Air runs along +X through a server sled, over two finned sinks in line. The rear one must get air that the front one hasn't warmed. X from the sled's front, Y from its lower side, Z from its floor, mm.

- Fins: front X223–313, Y61.8–130.8; rear X373–463, Y40.8–109.8; Z15.5–38. Bases 92 square at X268/418, Y85.8, from Z12.5.
- Board top: Z5.
- Memory fills Y<38.8 and Y>132.8, X191–325 and 355–489, up to Z37.4. Between these, clips reach Z25.5. Throttle the air there. The memory's sockets, up to Z18, reach in to Y40.2 and Y131.4.
- Side walls: inner faces Y1/170.6, tops Z28, each with an opening 16.4 wide at X410, Z19.2–23.2.
- Ceiling Z42.5, including a 2 mm foam pad on top.
- Out by hand, without tools.
- V-0; 35 °C inlet.
- 30,000 yearly.

The two fin blocks are offset, so one wall can swap the streams. It starts beside the last 23 mm of the front fins at Y 59.8, crosses over and continues beside the rear fins at Y 111.8. Cool air from the open lane spreads into the rear fins; the front exhaust goes by.

I injection-mould it in flame-retardant polycarbonate, with walls of about 2 mm and 0.6 degrees of draft. Between the sinks the wall reaches down to 1 mm above the board; over the bases it stops 0.5 mm short. The 1.8 mm roof lies at the rear sink only, 0.7 mm above its fins, and carries the pad.

Between the memory banks, aprons drop to 0.3 mm above the clips to throttle the air.

Four ribs rest on the side walls. Two legs snap into the openings with 0.9 mm barbs and are pressed in to free it. Bending a 1.5 mm leg that far over 15.7 mm strains it by about 0.8%, which polycarbonate bears repeatedly.

The part in FreeCAD (millimetres):

```python
"""Air baffle. Leads the cool air that passes the front sink into the rear one. Beside each sink an apron and its cheek shut the memory lane
down to the gaps between the clips. Four ribs seat it on the walls; pressing in its two legs frees it."""

from math import cos, radians, tan
import FreeCAD as App
import Part
from FreeCAD import Vector

WIDTH = 171.6
HEIGHT = 42.5
MID = WIDTH / 2
T = 1.0  # thickness of the sled's side walls
WALL_H = 28
BOARD_Z = 3
BOARD_T = 2
TOP = BOARD_Z + BOARD_T
CPU_X, CPU_TOP = (268, 418), 12.5
CLIP_Z = (4, 20.5)
BASE = 92
BASE_T = 3
FOAM_T = 2
ROOF_X, ROOF_EDGE, ROOF_T = (366, 464), 5, 1.8
ROOF_Z = HEIGHT - FOAM_T - ROOF_T
GUIDE_PATH, GUIDE_R, GUIDE_T = [(290, 59.8), (338, 59.8), (352, WIDTH - 59.8), (455, WIDTH - 59.8)], 20, 2
SKIRT_X, SKIRT_Z = (CPU_X[0] + BASE / 2 + 0.5, CPU_X[1] - BASE / 2 - 0.5), TOP + 1  # between the sinks the walls reach down to the board
APRON_Y, ARM_Y = (ROOF_EDGE, 43), (ROOF_EDGE, 14)
BAR_MID, ROOF_MID = TOP + CLIP_Z[1] + 0.3 + ROOF_T / 2, ROOF_Z + ROOF_T / 2
REAR_APRON = [(330, BAR_MID), (347, BAR_MID), (352, ROOF_MID), (ROOF_X[0] + 2, ROOF_MID)]
FRONT_APRON = [(SKIRT_X[0], ROOF_MID), (328, ROOF_MID), (333, BAR_MID), (346, BAR_MID)]
SEAT_X, SEAT_W = (358, 461), 6.2
SEAT_FACE = [(3, ROOF_Z + ROOF_T), (0, WALL_H + 1)]
SNAP_X, SNAP_W, SNAP_Z, BARB = 410, 16, 23, 0.9
SNAP_FACE = [(ROOF_EDGE, ROOF_Z), (T + 0.3, WALL_H + 1), (T + 0.1, SNAP_Z)]


def band(points, radius, width, z=0, inset=0):
    """An outline of even width along a middle line with round corners."""
    points = [Vector(x, y, z) for x, y in points]
    points[0] = points[0] + (points[1] - points[0]).normalize() * inset
    points[-1] = points[-1] + (points[-2] - points[-1]).normalize() * inset
    half = width / 2 - inset
    edges = []
    for path in (points, points[::-1]):
        ways = [(b - a).normalize() for a, b in zip(path, path[1:])]
        sides = [Vector(way.y, -way.x, 0) * half for way in ways]
        here, end = path[0] + sides[0], path[-1] + sides[-1]
        for i, corner in enumerate(path[1:-1]):
            bend = ways[i].getAngle(ways[i + 1])
            reach = radius * tan(bend / 2)
            a = corner - ways[i] * reach + sides[i]
            b = corner + ways[i + 1] * reach + sides[i + 1]
            inward = (ways[i + 1] - ways[i]).normalize()
            middle = corner + inward * (radius / cos(bend / 2) - radius) + (sides[i] + sides[i + 1]).normalize() * half
            edges += [Part.LineSegment(here, a), Part.Arc(a, middle, b)]
            here = b
        edges += [Part.LineSegment(here, end), Part.LineSegment(end, path[-1] - sides[-1])]
    return Part.Wire([edge.toShape() for edge in edges])


def bent(points, span, t, r):
    """Sheet that follows a middle line in the XZ plane."""
    face = Part.Face(band(points, r + t / 2, t))
    face.rotate(Vector(0, 0, 0), Vector(1, 0, 0), 90)
    face.translate(Vector(0, span[0], 0))
    return face.extrude(Vector(0, span[1] - span[0], 0))


def across(span):
    """The same span at the other wall."""
    return WIDTH - span[1], WIDTH - span[0]


def hang(points, radius, width, z):
    """A drafted wall from the underside of the roof down to z."""
    inset = (ROOF_Z - z) * tan(radians(0.6))
    return Part.makeLoft([band(points, radius, width, ROOF_Z), band(points, radius, width, z, inset)], True, True)


def prism(points, way):
    """A polygon extruded along a vector."""
    return Part.Face(Part.makePolygon([*points, points[0]])).extrude(way)


over_bases = CPU_TOP + BASE_T + 0.5

baffle = hang(GUIDE_PATH, GUIDE_R, GUIDE_T, SKIRT_Z)
for edge, way in zip(SKIRT_X, (-1, 1)):
    outline = [(edge - way, 0), (edge + way * BASE, 0), (edge + way * BASE, over_bases), (edge, over_bases)]
    baffle = baffle.cut(prism([Vector(x, 0, z) for x, z in outline], Vector(0, WIDTH, 0)))
baffle = baffle.fuse(Part.Face(band(GUIDE_PATH, GUIDE_R, GUIDE_T, ROOF_Z)).extrude(Vector(0, 0, ROOF_T)))
baffle = baffle.fuse(Part.makeBox(ROOF_X[1] - ROOF_X[0], WIDTH - 2 * ROOF_EDGE, ROOF_T, Vector(ROOF_X[0], ROOF_EDGE, ROOF_Z)))

for path, ys in (
    (REAR_APRON, APRON_Y),
    (FRONT_APRON, across(APRON_Y)),
    ([(FRONT_APRON[-1][0] - 4, BAR_MID), *REAR_APRON[1:]], across(ARM_Y)),
):
    baffle = baffle.fuse(bent(path, ys, ROOF_T, 1.5))

cheek = (APRON_Y[1] - GUIDE_T, APRON_Y[1])
for (x0, x1), ys in (((REAR_APRON[2][0] + 2, SKIRT_X[1]), cheek), ((SKIRT_X[0], FRONT_APRON[1][0] - 2), across(cheek))):
    baffle = baffle.fuse(hang([(x0, sum(ys) / 2), (x1, sum(ys) / 2)], 0, GUIDE_T, SKIRT_Z))

y, z = SNAP_FACE[-1]
leg_outline = [
    *SNAP_FACE, (T - BARB, z), (T - BARB, z - 0.6), (y + 0.3, z - 3), (y + 1.2, z - 3),
    (SNAP_FACE[1][0] + 1.4, SNAP_FACE[1][1] - 0.3), (ROOF_EDGE + 1.5, ROOF_Z),
]
leg = prism([Vector(SNAP_X - (SNAP_W + 1) / 2, v, w) for v, w in leg_outline], Vector(SNAP_W + 1, 0, 0))
leg_h = ROOF_Z - z + 3
top_half = (SNAP_W + 0.6) / 2
foot_half = top_half - leg_h / tan(radians(88.5))
draft_outline = [(-top_half, 0), (top_half, 0), (foot_half, -leg_h), (-foot_half, -leg_h)]
draft = prism([Vector(SNAP_X + v, 0, ROOF_Z + w) for v, w in draft_outline], Vector(0, MID, 0))
leg = leg.common(draft)

slope = prism(
    [Vector(SEAT_X[0] - ROOF_T, v, w) for v, w in [(0, ROOF_Z + ROOF_T), *SEAT_FACE[::-1]]],
    Vector(SEAT_X[1] - SEAT_X[0] + 2 * ROOF_T, 0, 0),
)
ribs = []
for x in SEAT_X:
    rib = Part.makeBox(ROOF_T, SEAT_W, ROOF_T, Vector(x - ROOF_T / 2, 0, ROOF_Z))
    for outer, bottom in ((0, WALL_H), (T, WALL_H - 4)):
        rib = rib.fuse(hang([(x, outer), (x, SEAT_W)], 0, ROOF_T, bottom))
    ribs.append(rib.cut(slope))

for fitting in (leg, *ribs):
    baffle = baffle.fuse(fitting).fuse(fitting.mirror(Vector(0, MID, 0), Vector(0, 1, 0)))

result = baffle.removeSplitter()
Part.show(result)
```
